- Moves 2.3 L/s of filtered air at up to 400 Pa in a small household suction fan.
- Datum: the motor's mounting face; distances run along the shaft toward the inlet, in mm.
- Shaft: 2 across, ends at 8.0. A flat lies 0.6 from its axis, over the last 6.2.
- Casing: back wall's inner face at 1.6, inlet plate's inner face at 16.0. The spiral comes no closer to the axis than 23.3.
- Two motor screw heads stand on the back wall: 4 across, centred 8.5 from the axis, reaching 3.2.
- A separate cover disc, 45 across with a 22 eye, is joined on at 13.0. Its centring ring, 22.7 across, dips 0.8 past that plane.
- Speed 11,000 rpm, anticlockwise seen from the motor. Torque 1.5 mN·m when running, up to 8 mN·m at a start or stall.
- Must not touch either wall, and must run quietly.
- Fitted once, without glue.
- Number a year: 100,000.

At 45 mm across and 11,000 rpm the rim moves at 26 m/s. That gives roughly ½ × 1.2 × 26² = 400 Pa and clears the spiral by 0.8 mm.

Nine blades stand on a 1.2 mm back plate and rise 7.7 mm to the cover disc. They curve backward, which keeps the load on a small motor modest as the flow changes. Their inner ends start 11.4 mm from the axis, so the disc's ring fits between them and centres itself for welding.

The bore is blind: the shaft's end stops on its floor, which sets the hub 0.8 mm from the back wall without a gauge. The back plate then clears the motor's screw heads by 0.9 mm. The shaft's flat drives it. Three small ribs in the bore are crushed by about 0.05 mm each and grip without glue.

ABS is light and welds well to a disc of the same plastic. One mould half forms the blades and the other the bore, with no slides. Balance is still to be tested.

CAD program (FreeCAD, mm):

```python
"""Impeller. Back plate, hub and backward-curved blades; it turns anticlockwise about its z. z = 0 is the inlet plate's outer face, 17.6 from the motor's mounting face, and z runs toward the motor. The shaft's end stops in its blind bore, which leaves 0.8 between hub and back wall."""

import FreeCAD as App
import Part
from FreeCAD import Vector
from math import atan2, cos, degrees, radians, sin, tan


def ahead(start, length, angle):
    """The place that lies so far from start, at that angle from +x."""
    return start + Vector(length * cos(radians(angle)), length * sin(radians(angle)), 0)


ORIGIN = Vector(0, 0, 0)
UP = Vector(0, 0, 1)
DRAFT = 1
BLIND = 1
MOTOR_SHAFT_D = 2
MOTOR_SHAFT_L = 8
FLAT_X = 0.6
CRUSH = 0.09
FAN_BACK = 16
FAN_PLATE = 1.6
IMPELLER_D = 45
EYE_D = 22
BLADES = 9
BLADE_Z = 4.6
BACKPLATE_Z = 12.3
IMPELLER_T = 1.2


def spin(points):
    """Revolves a section of (r, z) points about the z axis."""
    corners = [Vector(x, 0, z) for x, z in points]
    return Part.Face(Part.makePolygon(corners + corners[:1])).revolve(ORIGIN, UP, 360)


def make_blade(start, middle, end, width):
    """A round-ended blade along a clockwise arc; it narrows by the draft from the back plate down."""
    center = Part.Circle(start, middle, end).Center
    a0 = degrees(atan2(start.y - center.y, start.x - center.x))
    a1 = degrees(atan2(end.y - center.y, end.x - center.x))
    h = BACKPLATE_Z - BLADE_Z
    root = width / 2
    tip = root - h * tan(radians(DRAFT))

    # The section across the blade's start, swept about the arc's centre
    corners = [
        ahead(start, -tip, a0) + UP * BLADE_Z,
        ahead(start, tip, a0) + UP * BLADE_Z,
        ahead(start, root, a0) + UP * BACKPLATE_Z,
        ahead(start, -root, a0) + UP * BACKPLATE_Z,
    ]
    section = Part.Face(Part.makePolygon(corners + corners[:1]))
    body = section.revolve(center, Vector(0, 0, -1), a0 - a1)

    # Half cones round off both ends
    ends = [
        Part.makeCone(tip, root, h, place + UP * BLADE_Z, UP, 180).rotated(place, UP, angle)
        for place, angle in ((start, a0), (end, a1 + 180))
    ]
    return body.multiFuse(ends).removeSplitter()


def shaft_bore(z0, z1):
    """The seat for a motor's flatted shaft, which enters from above at z0: the flat drives, and three crush ribs grip."""
    h = z0 - z1
    bore = Part.makeCylinder(MOTOR_SHAFT_D / 2 + 0.08, h, Vector(0, 0, z1))
    flat = Part.makeBox(MOTOR_SHAFT_D - FLAT_X - 0.02, 2, h, Vector(FLAT_X + 0.02, -1, z1))
    rib = Part.makeCylinder(0.3, h, Vector((MOTOR_SHAFT_D - CRUSH) / 2 + 0.3, 0, z1))
    bore = bore.cut(flat)
    for angle in (-78, 78, 180):
        bore = bore.cut(rib.rotated(ORIGIN, UP, angle))
    return bore


seat = FAN_BACK + FAN_PLATE - MOTOR_SHAFT_L
r, hub_z0, hub_z1 = IMPELLER_D / 2, seat - BLIND, FAN_BACK - 0.8

blade = make_blade(ahead(ORIGIN, EYE_D / 2 + 1.1, 0), ahead(ORIGIN, 17, -24), ahead(ORIGIN, r - 0.8, -42), IMPELLER_T + 0.1)
p = spin([(0, hub_z0), (2.2, hub_z0), (3.2, BACKPLATE_Z), (r, BACKPLATE_Z), (r, BACKPLATE_Z + IMPELLER_T), (3, BACKPLATE_Z + IMPELLER_T), (2.9, hub_z1), (0, hub_z1)])
p = p.multiFuse([blade.rotated(ORIGIN, UP, 360 * k / BLADES) for k in range(BLADES)]).removeSplitter()
p = p.cut(shaft_bore(hub_z1, seat))
p = p.cut(Part.makeCone(FLAT_X, FLAT_X + 0.7, 0.7, Vector(0, 0, hub_z1 - 0.7)))

result = p.removeSplitter()
Part.show(result)
```
